A prosthetic thumb swivels on a block held between two fixed collars, one above and one below. We need the pivot for each end; one part should serve both.

Measure outward from the block's end face. The block has a reamed 3 mm hole. A slot for the thumb's wires, which must stay free, begins 4 mm deep in it at the top and 5 mm deep at the bottom. The collar's bronze bush has a 4 mm bore; its flange starts at 0.05 mm and the bush ends at 3.3 mm. The collars are one piece, so the block goes between them first and the pivot follows from outside, through the bush.

The load is up to 240 N across the bush, from 20 N on the thumb's side. The block turns by 97 degrees, slowly, in greased but unsealed bushes. 400 a year.

Because the pivot goes in through the bush, its inner end must be the thinner one. That gives a stepped pin: a 3.03 mm press seat for the block and a 3.96 mm journal that runs in the bush with 0.04 mm of play.

The step stops on the block's face and sets the depth. The seat is 4 mm long, so it ends level with the wire slot at the top and 1 mm short of it at the bottom. Its first 0.5 mm is tapered to find the hole. The journal is 3.4 mm long and passes the bush's full length.

The weakest section is the seat at the step. The bush's middle is 1.7 mm away: 240 × 1.7 = 408 N mm, on a section modulus of 2.73 mm³, is 149 MPa. One pin right through would be stiffer, but it would block the wires.

Seat and journal are turned from stainless 303 in one chucking, so they run true to each other.

CAD program (OpenSCAD, mm):

```openscad
// Swivel pin. z points outward; the block's end face, on which the step stops, is at z = 45.8.

$fn = 96;

RUN = 0.04;
TIGHT = 0.03;
LEAD_IN = 0.3;
PIVOT_D = 3;
BLOCK_TOP = 45.8;
BLOCK_SLOT = [3.5, 31.5, 41.8];
SWIVEL_D = 4;
HIGH_COLLAR = [46.3, 49.2];

SWIVEL_PIN = [
    [0, BLOCK_SLOT[2]],
    [PIVOT_D / 2 - 0.2, BLOCK_SLOT[2]],
    [(PIVOT_D + TIGHT) / 2, BLOCK_SLOT[2] + 0.5],
    [(PIVOT_D + TIGHT) / 2, BLOCK_TOP],
    [(SWIVEL_D - RUN) / 2, BLOCK_TOP],
    [(SWIVEL_D - RUN) / 2, HIGH_COLLAR[1] - LEAD_IN],
    [(SWIVEL_D - RUN) / 2 - LEAD_IN, HIGH_COLLAR[1]],
    [0, HIGH_COLLAR[1]]
];

// Revolves (radius, z) corners about z.
module turned(profile) {
    rotate_extrude()
        polygon(profile);
}

turned(SWIVEL_PIN);
```
